You have the front cover of a belt drive head. It closes the pulley's chamber and also carries the front end of the drive shaft.

Datum is the housing's front face, 70 wide, on the shaft's axis. The housing offers a 50 mm bore, 5 deep, and M6 threads, 14 deep, at ±28 in both directions. Four screw passages of 9.5, centred 26 from the axis, open in this face and must be covered. So must the belt's opening, 44 high, which runs from the bore to one side of the housing and takes in one of the passages. The beam butts against that side, 35 from the axis, with its front face flush with the housing's.

The bearing is a 6002 (32 outside, 9 wide). It lies from 6 in front of the face to 3 behind it and carries up to 630 N across the shaft. Another bearing fixes the shaft lengthwise, so this one must be free to shift a little. The shaft's end is 9.5 in front of the face, and a retaining ring on it sweeps a 22 mm circle.

The cover comes off for service. 200 a year.

This is a bearing housing as much as a lid, so its alignment comes first. A spigot of 49.98, 4 long, centres it in the 50 bore. The belt's opening cuts that bore, but at 44 it is narrower than the spigot, so the bore's edges still hold it against the belt's pull. The 32 mm bearing seat is cut in the same set-up, which keeps the two concentric. 6061 plate, milled and hard anodised, suits 200 a year.

The seat runs to 7 in front of the housing's face while the bearing stops at 6. That spare 1 mm lets the bearing float as the shaft warms. Beyond it a 26 mm recess goes on to 14, clear of the retaining ring and 4.5 past the shaft's end.

At 22 thick, the cover keeps 8 of solid wall in front. It is 72 square with rounded corners and a 2 mm edge chamfer, and it hides the four passages. Four M6 heads are sunk 6.5, so nothing stands out.

The cover laps 1 mm over the beam's front face. A beam that stands slightly proud of the housing would hold a plain back face off on that side and tip the bearing seat. The back face is therefore relieved 0.5 deep over its outer 2 mm, which clears a beam up to 0.5 proud, and on all four sides so that the cover still fits any way up. The slit that this leaves along the belt's opening is too narrow for a finger.

Because the cover holds the shaft, the belt must be slack before it is removed.

The part in CadQuery (millimetres):

```python
"""Drive cover."""

import cadquery as cq

CLEAR = {4: 4.5, 5: 5.5, 6: 6.6}
COUNTERBORE = {4: 8, 5: 9.5, 6: 11}
LEAD = 0.5  # lead-in of bores, spigots and shaft ends
SLIP = 0.02  # off a spigot or axle that is pushed in by hand
B6002 = (15, 32, 9, 20.4)
CORNER = 28
COVER, COVER_T, COVER_R, COVER_EDGE, COVER_SINK = 72, 22, 5, 2, 6.5
SPIGOT_D, SPIGOT_L, COVER_SEAT, COVER_ROOM_D, COVER_ROOM = 50, 4, 7, 26, 14
COVER_RELIEF_W, COVER_RELIEF = 2, 0.5  # round the back face, so that a beam that stands proud doesn't tip the cover

pad = (
    cq.Workplane("XZ")
    .rect(COVER - 2 * COVER_RELIEF_W, COVER - 2 * COVER_RELIEF_W)
    .extrude(COVER_RELIEF)
    .edges("|Y")
    .fillet(COVER_R - COVER_RELIEF_W)
)
spigot = cq.Workplane("ZX").circle((SPIGOT_D - SLIP) / 2).extrude(SPIGOT_L)

cover = (
    cq.Workplane("XZ", origin=(0, -COVER_RELIEF, 0))
    .rect(COVER, COVER)
    .extrude(COVER_T - COVER_RELIEF)
    .edges("|Y")
    .fillet(COVER_R)
    .faces("<Y")
    .edges()
    .chamfer(COVER_EDGE)
    .union(pad)
    .union(spigot)
)
cover = (
    cover.faces(">Y")
    .workplane()
    .hole(B6002[1], SPIGOT_L + COVER_SEAT)
    .faces(">Y")
    .edges()
    .chamfer(LEAD)
    .faces(">Y")
    .workplane()
    .hole(COVER_ROOM_D, SPIGOT_L + COVER_ROOM)
)
cover = (
    cover.faces("<Y")
    .workplane()
    .rarray(2 * CORNER, 2 * CORNER, 2, 2)
    .cboreHole(CLEAR[6], COUNTERBORE[6], COVER_SINK)
)

result = cover
```
